Design the plate that carries the electrical devices in a machine's cabinet, about 21 kg in all; 40 a year. It goes in through a door opening 800 mm wide and 700 high, and rests on four M8 bosses at x ±350, y ±320 from its centre. All devices are held by M5 screws from the front:
- four rails at x −277 and 63, y 275, 100, −70 and −225
- three level ducts at x −257 and 43, y 185, 15 and −155
- two upright ducts at x −309 and 95, y 165 and −135
- three drives at x 160, 245 and 330, y 301 and 109
- two drives at x 182 and 305, y 20 and −232
- an earth bar at x 103 and 293, y −305.

The plate must conduct to earth.

Devices are screwed on before the panel goes into the cabinet, so it has to pass the 800 x 700 mm opening in one piece. I make it 740 x 680 mm, which leaves 10 mm above and below and 20 mm past the boss centres at the edges.

The material is 3 mm galvanised sheet. Zinc conducts, so metal that is screwed on has contact with the plate, which paint would prevent. Laser cutting gives the outline and drilling the holes.

All 30 device holes are tapped M5 in the sheet itself. At 0.8 mm pitch, 3 mm hold nearly four turns, enough for drives of a few kilograms, and nobody has to reach a nut behind the panel. Four 9 mm holes fit the M8 bosses with play. The corners are rounded to 5 mm. The plate weighs about 12 kg, so with its devices two people lift it in.

The part in build123d (millimetres):

```python
"""Mounting panel."""

from typing import NamedTuple
from build123d import *

X = Vector(1, 0, 0)
Y = Vector(0, 1, 0)
Z = Vector(0, 0, 1)
HERE, FLIP, SIDES, CUT = Location(), Rot(0, 180, 0), (-1, 1), Mode.SUBTRACT
SHEET = 2
CAB_Y = (870, 1130)
CAB_Z = (1152, 1912)
PANEL_Y = CAB_Y[0] + SHEET + 15
PITCH = {3: 0.5, 4: 0.7, 5: 0.8, 6: 1, 8: 1.25, 10: 1.5, 12: 1.75, 16: 2}
CLEAR = {3: 3.4, 4: 4.5, 5: 5.5, 6: 6.6, 8: 9, 10: 11, 12: 13.5, 16: 17.5}
CAP = {3: (5.5, 2.5), 4: (7, 3), 5: (8.5, 4), 6: (10, 5), 8: (13, 6), 10: (16, 8), 12: (18, 10), 16: (24, 14)}


def both(half, middle=0):
    return middle - half, middle + half


def middle(span):
    return (span[0] + span[1]) / 2


def along(at, way):
    return Plane(origin=at, z_dir=way).location


def grid(xs, ys, zs):
    return [(x, y, z) for x in xs for y in ys for z in zs]


def oblong(u, v, r=0):
    with BuildSketch() as sketch:
        with Locations((middle(u), middle(v))):
            Rectangle(abs(u[1] - u[0]), abs(v[1] - v[0]))
        if r:
            fillet(sketch.vertices(), r)
    return sketch.sketch


def prism(sketch, axis, span, mode=Mode.ADD, frame=HERE):
    """Extrudes a sketch in (y, z), (x, z) or (x, y) along the third axis, over the span."""
    plane, way = {"x": (Plane.YZ, X), "y": (Plane.XZ, Y), "z": (Plane.XY, Z)}[axis]
    start = frame * Pos(way * min(span)) * plane.location
    extrude(sketch.moved(start), amount=max(span) - min(span), dir=(frame * Pos(way)).position - frame.position, mode=mode)


class Screws(NamedTuple):
    """A pattern of screws: where their heads bear, the way they point, and the thickness that they clamp."""
    standard: str
    d: int
    length: float
    grip: float
    way: Vector
    at: list

    def places(self, *frames):
        return [frame * along(p, -self.way) for frame in frames or [HERE] for p in self.at]

    def nuts(self, *frames):
        return [p * Pos(0, 0, -self.grip) * FLIP for p in self.places(*frames)]

    def threads(self, *frames):
        ends = [[tuple((p * Pos(0, 0, -z)).position) for z in (self.grip, self.length + 2)] for p in self.places(*frames)]
        return [{"male": False, "d": self.d, "pitch": PITCH[self.d], "from": a, "to": b} for a, b in ends]


def clearance(screws, *frames, sink=0):
    """Clearance holes for a pattern, with the heads sunk by sink."""
    with Locations(*screws.places(*frames)):
        Cylinder(CLEAR[screws.d] / 2, screws.grip, align=(Align.CENTER, Align.CENTER, Align.MAX), mode=CUT)
        if screws.standard == "ISO10642":
            with Locations((0, 0, sink)):
                Cone(screws.d / 2, 1.12 * screws.d + sink, 0.62 * screws.d + sink, align=(Align.CENTER, Align.CENTER, Align.MAX), mode=CUT)
        elif sink:
            Cylinder(CAP[screws.d][0] / 2 + 1, sink, align=(Align.CENTER, Align.CENTER, Align.MIN), mode=CUT)


def tapped(screws, *frames, depth=None):
    depth = depth or screws.length - screws.grip + 3 * PITCH[screws.d]
    with Locations(*[p * Pos(0, 0, -screws.grip - depth / 2) for p in screws.places(*frames)]):
        Cylinder(screws.d / 2, depth, mode=CUT)


def on_wall(at, out):
    """A frame on an upright face: y up, z outward."""
    return Plane(origin=at, x_dir=Z.cross(out), z_dir=out).location


class Device(NamedTuple):
    """A unit on the mounting panel, with so many terminals below and above, or only below."""
    w: float
    h: float
    d: float
    poles: int = 0
    sides: tuple = SIDES

    @property
    def terminals(self):
        return [(k + 0.5) * self.w / self.poles - self.w / 2 for k in range(self.poles)]

    @property
    def mouth(self):
        return min(8, 0.6 * self.w / self.poles)

    @property
    def level(self):
        return 0.45 * self.d

    @property
    def screws(self):
        """Those that hold a drive."""
        return Screws("ISO4762", 5, 10, 4, -Z, grid([0], both(self.h / 2 + 10), [4]))


PANEL = on_wall((0, PANEL_Y + 3, middle(CAB_Z)), Y)
PANEL_SCREWS = Screws("ISO4762", 8, 12, 3, -Z, grid(both(350), both(320), [0]))
RAIL_X, RAIL_L, RAIL_YS = -107, 364, (275, 100, -70, -225)
RAILS = [PANEL * Pos(RAIL_X, y, 0) for y in RAIL_YS]
RAIL_SCREWS = Screws("ISO7380", 5, 6, 1, -Z, grid(both(170), [0], [1]))
DRIVES = {"Servo amplifier": Device(80, 172, 170, 8), "Inverter": Device(80, 172, 170, 9), "Spindle inverter": Device(120, 232, 130, 12)}
DRIVE_PLACES = {"Servo amplifier": [Pos(x, 205, 0) for x in (160, 330)], "Inverter": [Pos(245, 205, 0)], "Spindle inverter": [Pos(x, -106, 0) for x in (305, 182)]}
WIRE_DUCT = 40
DUCT_MIDDLE = 15
DUCT_ROWS = (-170, 0, 170)
CROSS_DUCTS = [PANEL * Pos(RAIL_X, DUCT_MIDDLE + y, 0) for y in DUCT_ROWS]
SIDE_DUCTS = [CROSS_DUCTS[1] * Rot(0, 0, turn) * Pos(0, (RAIL_L + WIRE_DUCT) / 2, 0) for turn in both(90)]
DUCT_SCREWS = Screws("ISO7380", 5, 6, 2, -Z, grid(both(150), [0], [2]))
EARTH_BAR, EARTH_BAR_T = PANEL * Pos(198, -305, 0), 6
EARTH_BAR_SCREWS = Screws("ISO4762", 5, 10, EARTH_BAR_T, -Z, grid(both(95), [0], [EARTH_BAR_T]))

with BuildPart() as part:
    prism(oblong(both(370), both(340), 5), "z", (-PANEL_SCREWS.grip, 0))
    clearance(PANEL_SCREWS)
    tapped(RAIL_SCREWS, *[PANEL.inverse() * rail for rail in RAILS])
    tapped(DUCT_SCREWS, *[PANEL.inverse() * duct for duct in CROSS_DUCTS + SIDE_DUCTS])
    tapped(EARTH_BAR_SCREWS, PANEL.inverse() * EARTH_BAR)
    for name, drive in DRIVES.items():
        tapped(drive.screws, *DRIVE_PLACES[name])

result = part.part
```
